Eight thin PTFE-insulated wires leave a 10 mm cable tube inside a robot's wrist and bend off sideways at once. As the joint turns, up to 360° either way, they twist and rub over the tube's exit. This piece guards them there. It sits in a pocket of an aluminium flange, 18 mm in diameter and 2 mm deep, with a 0.5 mm chamfer at its mouth, concentric with a 10 mm hole whose edge has a 0.3 mm chamfer; the space beyond the flange's face is free for several millimetres. It must stay in place without attention for the arm's life. Each arm uses two, so 2,000 are needed a year.

A bare aluminium edge would cut into the insulation. Acetal is smooth and slippery, and it turns cleanly from rod, which suits so small a ring better than paying for a mould.

The bore is turned to 10 mm, the size of the hole behind it. The press fit closes it by up to 0.1 mm, so past the hole's chamfer a plug being threaded through meets a ledge of 0.05 mm at most, too low to stop it. At the exit a 2.5 mm radius opens the bore to 15 mm, and the wires bend over a curve instead of an edge.

That radius needs depth, so the ring is 3 mm thick and stands 1 mm out of its 2 mm pocket. The outside is 18.1 mm, 0.1 mm larger than the pocket. Acetal is soft enough to take that squeeze, but the press fit alone can't be trusted for the arm's life. Acetal slackens under a steady load: after years of warm running only about 0.05 mm of the squeeze is left, and cooling by 30 °C takes that away, because acetal shrinks more than aluminium. So the ring's foot has a bead 18.4 mm in diameter and 0.6 mm wide, which snaps into a groove at the pocket's floor. The flange's designer is asked for that groove, 18.5 mm in diameter and 0.7 mm wide. A 0.2 mm chamfer leads the bead into the pocket, which squeezes it by 0.4 mm on its way down, little enough for acetal to spring back. The bead stands out 0.15 mm all round from the ring above it, so it still catches behind the pocket's wall when the squeeze is gone. A small chamfer breaks the outer edge.

The part in build123d (millimetres):

```python
"""Small tube bush."""

import math
from functools import cache
from build123d import *

LEAD = 0.5  # lead-in chamfer
BUSH_PRESS = 0.1
GLAND_STEP = 1
BAND_THICK = 1.2
SPIGOT_PAST = 6
HEAD_POCKET_FLOOR = 0.1
SPLINE_Z = -3
STATOR_GROOVE = 0.6
SEAL_WIDTH = 4
BEARING_WIDTH = 7
SHIELD_THICK = 9
SNAP_ROOM = 2.5
TRACK_STEP = 0.2  # on diameter
ENCODER_ROOM = 11.5
DECK_THICK = 6
DECK_BOSS = 4
BOARD_THICK = 1.6
TUBE_BEARING_WIDTH = 4
BUSH_WALL = 4
BUSH_THICK = 3
BUSH_SEAT = 2
BUSH_ROUND = 2.5
BEAD_OVER = 0.4  # on diameter, over the pocket; the bead snaps into a groove at the pocket's floor
BEAD_WIDE = 0.6
BEAD_LEAD = 0.2
RING_BACK = 1
MAGNET_THICK = 0.6
AIR_GAP = 0.5
RING_TRAVEL = 0.8
HEAD_HIGH = 3.5
MOTOR_HEAD_HIGH = 8.8


def joint_sizes(**sizes):
    """A joint's table of sizes, with the heights of its stack. z runs from the housing's mouth to the cap, x toward the port."""
    j = type("Joint", (), sizes)
    j.reach, j.spigot, j.lip_r = j.shoulder + j.band, j.band + SPIGOT_PAST, j.r - BAND_THICK
    j.gland_d, j.screw_z, j.head_r = j.spigot_d - 2 * GLAND_STEP, j.head_seat / 2 + HEAD_POCKET_FLOOR - j.band, j.lip_r - j.head_deep
    j.pin_r = j.gland_d / 2 - 3.5
    j.spline_top = SPLINE_Z + j.spline_thick
    j.carrier_z = j.brim_z + j.brim_thick
    j.ledge_z = j.carrier_z + j.carrier_flange
    j.ledge_top = j.ledge_z + j.ledge_thick
    j.seal_z = j.front_z - SNAP_ROOM - LEAD - SEAL_WIDTH
    j.front_top = j.front_z + BEARING_WIDTH
    j.stack_z = j.front_top + SNAP_ROOM + 1 + j.end_turn
    j.shield_z = j.stack_z + j.stack + j.end_turn + 1
    j.brake_z = j.shield_z + SHIELD_THICK
    j.brake_top = j.brake_z + j.brake_thick
    j.deck_z = j.brake_top + ENCODER_ROOM
    j.deck_top = j.deck_z + DECK_THICK
    j.ring_top, j.motor_ring_top = j.deck_z - HEAD_HIGH - AIR_GAP, j.deck_z - MOTOR_HEAD_HIGH - AIR_GAP
    j.ring_z = j.ring_top - MAGNET_THICK - RING_BACK
    j.shaft_top = j.ring_z - RING_TRAVEL
    j.board_z = j.deck_top + DECK_BOSS
    j.board_top = j.board_z + BOARD_THICK
    j.boss_z = j.board_top + j.cap_pillar
    j.tube_z, j.tube_top, j.tube_seat_d, j.tube_foot_d = BUSH_SEAT + 1 - j.spigot, j.deck_z + TUBE_BEARING_WIDTH, j.tube_bore + 2, j.tube_d - 0.5
    j.shield_d, j.flats, j.neck_d, j.ring_bore = j.stator_d + 1, j.nose_d + 1, j.tube_bore + 4, j.tube_d - 0.2
    j.track_d = j.journal_d - TRACK_STEP
    j.barrel_d = j.carrier_d - 0.4
    j.point_deep = (j.barrel_d - j.stator_d) / 2 + STATOR_GROOVE
    j.deck_r, j.room_r = j.carrier_d / 2 + 2, j.brake_d / 2 - 2
    return j


SMALL = joint_sizes(
    name="Small", r=41, port_z=52, shoulder=55, band=9, top=119, rim=81.5, blend=(49, 46), cap_r=40, panel_r=28.5,
    wall=4, link_wall=4, link_bore=46, spigot_d=70, seat_d=54, seam_screws=12, seam_head="ISO7380", seam_d=4, seam_screw=8, head_seat=7.8, head_deep=2.8,  # seam
    gear_size=14, screw=3, gear_d=70, gear_pcd=64, gear_screws=8, race_d=53, spline_d=50, spline_pcd=44, spline_screws=8, spline_ring=37, cup_d=36, spline_thick=6,  # reducer
    race_z=7.5, brim_z=19, brim_thick=2.5, gear_ring=56, gear_screw=25, flange_screw=20, hub_d=62, hub_seal_d=72, hub_seal=3,
    carrier_d=57, carrier_flange=4, pilot=1, ledge_thick=7, front_z=17, bearing="6804", journal_d=20, inner_ring_d=23.8, bearing_d=32, seal_d=26,
    stator_d=50, stator_fit=0.08, press=0.03, rotor_d=32, rotor_bore=22, stack=14, end_turn=4, lead_r=21, lead_hole=5,  # motor
    shield_thread=6.2, shield_core=7,
    drive_d=18, nose_d=16, nose_seal_d=22, shaft_bore=13.6, tube_d=13, tube_bore=10, tube_bearing="6701", tube_race_d=14, tube_bearing_d=18, motor_ring_d=43, output_ring_d=30,
    brake_d=56, brake_thick=11, disc_d=35, brake_screw=12, pillar_r=24.5, cap_pillar=18, board_r=34, board_flat=28, window=14, pad_at=12.5, pad=(6, 26),
    tube_socket=(-15, -8), port_socket=(-1, -15), motor_socket=(23.2, 0), thin_socket=(-15.5, 3.5), socket_r=25)  # on the board


def chamfered(corners):
    """Corners (r, z), or (r, z, chamfer), as plain points."""
    points = []
    for k, (r, z, *size) in enumerate(corners):
        for other in (corners[k - 1], corners[(k + 1) % len(corners)]) if size else [None]:
            share = size[0] / math.dist((r, z), other[:2]) if size else 0
            points.append((r + (other[0] - r) * share, z + (other[1] - z) * share) if size else (r, z))
    return points


def half_section(corners, plane=Plane.XZ):
    with BuildSketch(plane) as sketch:
        with BuildLine():
            Polyline(*chamfered(corners), close=True)
        make_face()
    return sketch.sketch


def bush_section(j):
    bore, r, bead = j.tube_bore / 2, (j.tube_bore + BUSH_PRESS) / 2 + BUSH_WALL, (j.tube_bore + BEAD_OVER) / 2 + BUSH_WALL
    return [(bore, 0), (bead, 0, BEAD_LEAD), (bead, BEAD_WIDE), (r, BEAD_WIDE), (r, BUSH_THICK, 0.3), (bore, BUSH_THICK)]


@cache
def tube_bush(j):
    """A bell mouth in the flange, over which the wires leave the cable tube. Here z runs from the pocket's floor outward; the flange's face is at z = 2."""
    with BuildPart() as part:
        revolve(half_section(bush_section(j)), Axis.Z)
        fillet(part.faces().sort_by(Axis.Z)[-1].inner_wires()[0].edges(), BUSH_ROUND)
    return part.part


result = tube_bush(SMALL)
```
